A linear axis stands on four of these, two on each side of its rail, and is bolted through them to a bench or to machine rails.
- Rail: 37 mm wide with flat sides; its underside has to sit 7 mm above the bench. A T-slot for M5 nuts runs along each side, 11.5 mm above the underside.
- Bench screws are M5, put in from above with the rail in place.
- The rail's weight should rest on the part itself and not hang from the slot screws.
- An overhanging arm tips the rail sideways with up to 8.3 N m. It travels along the rail and can stand right over one pair.
- It has to fit anywhere along the rail, on either side.
- 1,600 a year, dry indoor use.

The rail rests on a ledge that reaches 9 mm under it and is 7 mm thick, so the slot screws only clamp. From there a 3 mm wall rises along the rail's side to the slot, and a 7.5 mm base reaches outward for the bench screws. All of this is one constant section, so it is extruded in 6063-T6, sawn to 67 mm and drilled in a jig. The two outer corners of the base and the two upper corners of the wall are then milled to a 4 mm radius. Being symmetrical end to end, it suits both sides.

The bench holes are 14 mm out from the rail. A screw head of 8.5 mm then clears the 5 mm fillet at the wall, and a key goes straight down.

With the arm over one pair, the rail tips about its edge on one foot's ledge. The other foot's bench holes are 37 + 14 = 51 mm from there, so tipping lifts that foot by 8.3 / 0.051 = 163 N. About 12.5 mm from the screw, that bends the wall with 2.0 N m. Across its two screw holes this is about 24 MPa.

CAD program (CadQuery, mm):

```python
"""Foot: x along the rail, y outward from the rail's side, z up from the bench."""

import cadquery as cq

CLEARANCE = {3: 3.4, 4: 4.5, 5: 5.5}
SLOT_Z = 11.5
FOOT_L, FOOT_OUT, FOOT_LEDGE, FOOT_LIFT, FOOT_T, FOOT_H, FOOT_WALL = 67, 20.5, 9, 7, 7.5, 23, 3
FOOT_FILLET, FOOT_R = 5, 4
FOOT_SCREW_X, FOOT_HOLE_X, FOOT_HOLE_Y = 22.5, 29, 14


def foot_section():
    return [(-FOOT_LEDGE, 0), (FOOT_OUT, 0), (FOOT_OUT, FOOT_T - 0.6), (FOOT_OUT - 0.6, FOOT_T), (FOOT_WALL, FOOT_T), (FOOT_WALL, FOOT_H - 1),
            (FOOT_WALL - 1, FOOT_H), (0, FOOT_H), (0, FOOT_LIFT), (-FOOT_LEDGE, FOOT_LIFT)]


def foot_block():
    """The box around the foot."""
    return cq.Workplane("XY", origin=(0, -FOOT_LEDGE, 0)).box(FOOT_L, FOOT_LEDGE + FOOT_OUT, FOOT_H, centered=(True, False, False))


foot = (
    cq.Workplane("YZ", origin=(-FOOT_L / 2, 0, 0))
    .polyline(foot_section()).close()
    .extrude(FOOT_L)
    .edges("|X and <Y").fillet(0.5)
    .edges(cq.selectors.NearestToPointSelector((0, FOOT_WALL, FOOT_T))).fillet(FOOT_FILLET)
    .edges(cq.selectors.NearestToPointSelector((0, 0, FOOT_LIFT))).fillet(0.4)
)

# rounded corners, seen from above and from the side
foot = foot.intersect(foot_block().edges("|Z and >Y").fillet(FOOT_R))
foot = foot.intersect(foot_block().edges("|Y and >Z").fillet(FOOT_R))

foot = (
    foot.copyWorkplane(cq.Workplane("XY", origin=(0, 0, FOOT_T)))
    .pushPoints([(x, FOOT_HOLE_Y) for x in (FOOT_HOLE_X, -FOOT_HOLE_X)])
    .hole(CLEARANCE[5])
    .copyWorkplane(cq.Workplane("XZ"))
    .pushPoints([(x, FOOT_LIFT + SLOT_Z) for x in (FOOT_SCREW_X, -FOOT_SCREW_X)])
    .hole(CLEARANCE[5])
)

result = foot
```
